- Closes the flat metal case of a robot's gripper, which holds a motor and a circuit board.
- The case rim is flat, 158 × 68 mm. Its opening is 134 × 62 mm and starts 9 mm from the rear edge.
- Four blind M3 threads in the rim: two 5 mm from the rear edge and two 11.5 mm from the front edge, all 7 mm from the sides.
- Wires inside run within 1 mm of the rim's plane.
- People work beside the gripper and take hold of it, so nothing may stand out to catch a sleeve. Allow for 100 N pressed on the middle by a palm.
- Depots open it for service. Indoor use; the case is painted white.
- Quantity: 1,000 a year.

A flat plate does the job. The wires leave no room for ribs or a locating lip underneath, and the four screws locate it well enough. I laser-cut it from aluminium sheet to the case's own 158 × 68 mm outline, tumble it to take off the sharp edges, and paint it to match.

The screw heads set the thickness. Countersinks that sink M3 heads 0.4 mm below the surface are about 2.1 mm deep. A 3 mm sheet leaves 0.9 mm of straight hole under them; in 2 mm sheet the cone would break through.

That thickness also carries the palm. Taking only a 62 mm wide strip across the 62 mm opening, 100 N gives 1,550 N mm on a section modulus of 93 mm³. That is 17 MPa, small for this alloy.

The model, in OpenSCAD:

```openscad
// Gripper lid. Its underside, which lies on the case's rim, is z = 0; x runs to the front, with the rear edge at x = -90.

$fn = 96;
eps = 0.01;

CLEAR = 3.4;  // M3
SUNK = 0.4;  // countersunk heads lie this far under the surface
SUNK_HEAD = 2.24;
CASE_BACK = -90;
CASE_FRONT = 68;
CASE_W = 68;
CASE_LID_T = 3;
MOTOR_X = CASE_FRONT - 15;
LID_SCREWS = [for (x = [CASE_BACK + 5, MOTOR_X + 3.5], y = [-27, 27]) [x, y]];

function sunk_d(m) = SUNK_HEAD * m + 2 * SUNK;

module countersink(m, depth, d = CLEAR) {
    r = sunk_d(m) / 2;
    hole_r = d / 2;
    rotate_extrude()
        polygon([
            [0, -depth - eps],
            [hole_r, -depth - eps],
            [hole_r, hole_r - r],
            [r + 3, 3],
            [0, 3]
        ]);
}

difference() {
    translate([CASE_BACK, -CASE_W / 2, 0])
        cube([CASE_FRONT - CASE_BACK, CASE_W, CASE_LID_T]);
    for (p = LID_SCREWS)
        translate([p[0], p[1], CASE_LID_T])
            countersink(3, CASE_LID_T);
}
```
